- Cuts and lifts soil on a powered rotor that turns at 180 rpm.
- Datum: rotor axis, on the face of a 98 mm square carrier plate. X points out to the tip, and Z from the tine into the plate.
- Fixing points: 8.4 mm holes for M8 at X -36 and +36, Y -36.
- The tip moves toward -Y and must reach 150 mm radius.
- The next carrier's face is 76 mm away. Tines from both carriers must work all the soil between.
- Worst case: the tip stops on a stone with 1,650 N.
- Abrasive, wet ground; hirers rarely look first.
- 3,600 a year.

Wear and stones call for hardened spring steel. I laser-cut a blank from 5 mm sheet, bend it, harden and temper it, then sharpen it.

The shank is 30 mm wide and lies flat on the carrier, held at both holes so that it cannot turn. It then sweeps back 20 degrees from the direction of travel. A 70 degree bend with 20 mm inside radius leads into a 28 mm flat blade. The blade reaches 44 mm sideways, past the middle of the 76 mm gap, so facing tines overlap.

A stone at the blade's end bends the shank edgewise at the plate's edge: 1,650 × 97 / 750 = 213 MPa. It also twists it with about 69 N m, some 310 MPa of shear. Together that is near 580 MPa, which mild steel would not stand.

The leading edge has a 20 degree bevel that runs out in the bend. A 0.6 mm land keeps it from chipping.

The part in build123d (millimetres):

```python
"""Right tine. It is drawn with its blade flat, from x = 0, its back on z = 0 and its edge toward -y; shank(-1) is where the brief's datum lies."""

import math
from build123d import *

SIDES = (-1, 1)
TINE_BOLT = 36
TINE_T, TINE_W, TINE_SWEEP, TINE_BEND, TINE_BLADE, TINE_BEVEL = 5, 30, (90, 20), (20, 70), 28, 20
TINE_STRAIGHT, TINE_NECK, TINE_LAND = 63, 22, 0.6


def polar(radius, angle, about=(0, 0)):
    return about[0] + radius * math.cos(math.radians(angle)), about[1] + radius * math.sin(math.radians(angle))


def holes(size, places):
    """Round holes in the sketch being drawn."""
    with Locations(*places):
        Circle(size / 2, mode=Mode.SUBTRACT)


TINE_OUTER = TINE_BEND[0] + TINE_T
TINE_KNEE = polar(TINE_NECK, -TINE_SWEEP[1], polar(TINE_SWEEP[0], 90 - TINE_SWEEP[1], (TINE_STRAIGHT, TINE_BOLT - TINE_SWEEP[0])))


def shank(hand):
    """The rotor's plane in the tine's coordinates: the origin on the rotor's axis, z = 0 on the plate."""
    return Pos(0, 0, -TINE_OUTER) * Rot(0, -TINE_BEND[1], 0) * Pos(0, 0, TINE_OUTER) * Rot(0, 0, hand * TINE_SWEEP[1]) * Pos(-TINE_KNEE[0], -hand * TINE_KNEE[1])


def make_left_tine():
    end = polar(TINE_OUTER, 90 + TINE_BEND[1], (0, -TINE_OUTER))
    with BuildPart() as blade:
        with BuildSketch(Plane.XZ):
            with BuildLine():
                Line((TINE_BLADE, 0), (0, 0))
                TangentArc((0, 0), end, tangent=(-1, 0))
                offset(amount=TINE_T, side=Side.LEFT)
            make_face()
        extrude(amount=TINE_W / 2, both=True)
        with BuildSketch(Plane(shank(1))):
            with Locations((TINE_STRAIGHT, TINE_BOLT - TINE_SWEEP[0])):
                Circle(TINE_SWEEP[0] + TINE_W / 2)
                Circle(TINE_SWEEP[0] - TINE_W / 2, mode=Mode.SUBTRACT)
                Polygon((0, 0), (0, 200), polar(200, 90 - TINE_SWEEP[1]), align=None, mode=Mode.INTERSECT)
            with Locations(Location(TINE_KNEE, -TINE_SWEEP[1])):
                Rectangle(TINE_NECK, TINE_W, align=(Align.MAX, Align.CENTER))
            with Locations((-TINE_BOLT, TINE_BOLT)):
                Rectangle(TINE_BOLT + TINE_STRAIGHT, TINE_W, align=(Align.MIN, Align.CENTER))
                Circle(TINE_W / 2)
            holes(8.4, [(i * TINE_BOLT, TINE_BOLT) for i in SIDES])
        extrude(amount=TINE_T, dir=-Plane(shank(1)).z_dir)
        with BuildSketch(Plane.YZ):  # the cutting edge; its bevel runs out in the bend
            y, z, rise = TINE_W / 2, TINE_LAND - TINE_T, 20 * math.tan(math.radians(TINE_BEVEL))
            Polygon((y, z), (y, z + rise), (y - 20, z + rise), align=None)
        extrude(amount=2 * TINE_BLADE, both=True, mode=Mode.SUBTRACT)
    return blade.part


with BuildPart() as blade:
    mirror(make_left_tine(), about=Plane.XZ)

result = blade.part
```
